One rear post of a bag palletizer is a welded H, 203 mm square, and needs its outer flange, which also carries a platform and the sensor wiring; 30 are needed a year. Measured from the floor and from the post's centreline, the foot's top is at 19 mm, the cap's underside at 2,777 mm and the 12.7 mm web on the centreline; a platform bracket takes M16 bolts 50 mm either side at 1,843 and 1,948 mm and brings 5 kN acting 400 mm out, a junction box takes M6 at −35 mm, 1,276 and 1,544 mm up, and a cable duct takes M6 at +68 mm, 85 and 1,790 mm up. One 12 mm cable must leave the post near 1,220 mm and ten 5 mm cables near 1,616 mm, between the web and the duct's edge at +36 mm, through edges lined with grommet strip that has a 2.5 mm lip.

The flange is post, bracket seat and wiring panel in one, so every hole goes into a single plate before welding. It is S235, 203.2 x 2,758 x 15.88 mm, laser-cut, then drilled and tapped; S235 welds readily to web, foot and cap.

The thickness serves the platform bolts. The bracket's moment is 5 x 0.4 = 2.0 kNm. With the upper pair about 135 mm above the bracket's lower edge, each bolt pulls 2.0 / 0.135 / 2 = 7.4 kN. An M16 thread in 15.88 mm of plate takes that, and no nut has to be reached inside the post.

Two upright slots, 64 x 18 mm, let the cables out. They sit at +24 mm, so they span 15 to 33 mm. That leaves 8.65 mm to the web's face and 3 mm to the duct. The fillet weld between web and flange, with a 5 mm leg, and the grommet's 2.5 mm lip take 7.5 mm of the 8.65 mm, so the weld runs through on both sides of the web with 1.15 mm to spare. Slots 24 mm wide would start 2.65 mm from the web, and their lip would foul that weld by 4.85 mm. The grommet strip is 2 mm thick on each edge, which leaves 14 mm free: enough for the 12 mm cable, or for the ten 5 mm cables in two columns. One slot lies below the box and one above it.

The model, in CadQuery:

```python
"""Electric post flange."""

import cadquery as cq

T13 = 12.7
T16 = 15.88
T19 = 19.05
BOTH = (-1, 1)
POST = 203.2
REAR_Y = 3000
BEAM_Z = 2790
CABLE_SLOT, CABLE_SLOT_Y, CABLE_SLOT_ZS = (64, 18), 3024, (1220, 1616)  # the grommet's lip clears the web's weld
DECK_Z0 = 1978
DECK_BOLTS = [(s * 50, DECK_Z0 - z) for s in BOTH for z in (30, 135)]
BOX_Y = 2965
BOX_Z = 1410
BOX_H = 240
BOX_BOLTS = [(BOX_Y, BOX_Z + s * (BOX_H / 2 + 14)) for s in BOTH]
DUCT_Y, DUCT_BOLT_ZS = 3068, (85, 1790)


def shifted(points, u, v):
    return [(a + u, b + v) for a, b in points]


result = (
    cq.Workplane("YZ")
    .workplane(offset=-T16 / 2)
    .pushPoints([(0, (T19 + BEAM_Z - T13) / 2)])
    .rect(POST, BEAM_Z - T13 - T19)
    .pushPoints(DECK_BOLTS)
    .circle(16 / 2)
    .pushPoints(shifted([*BOX_BOLTS, *[(DUCT_Y, z) for z in DUCT_BOLT_ZS]], -REAR_Y, 0))
    .circle(6 / 2)
    .pushPoints([(CABLE_SLOT_Y - REAR_Y, z) for z in CABLE_SLOT_ZS])
    .slot2D(*CABLE_SLOT, 90)
    .extrude(T16)
)
```
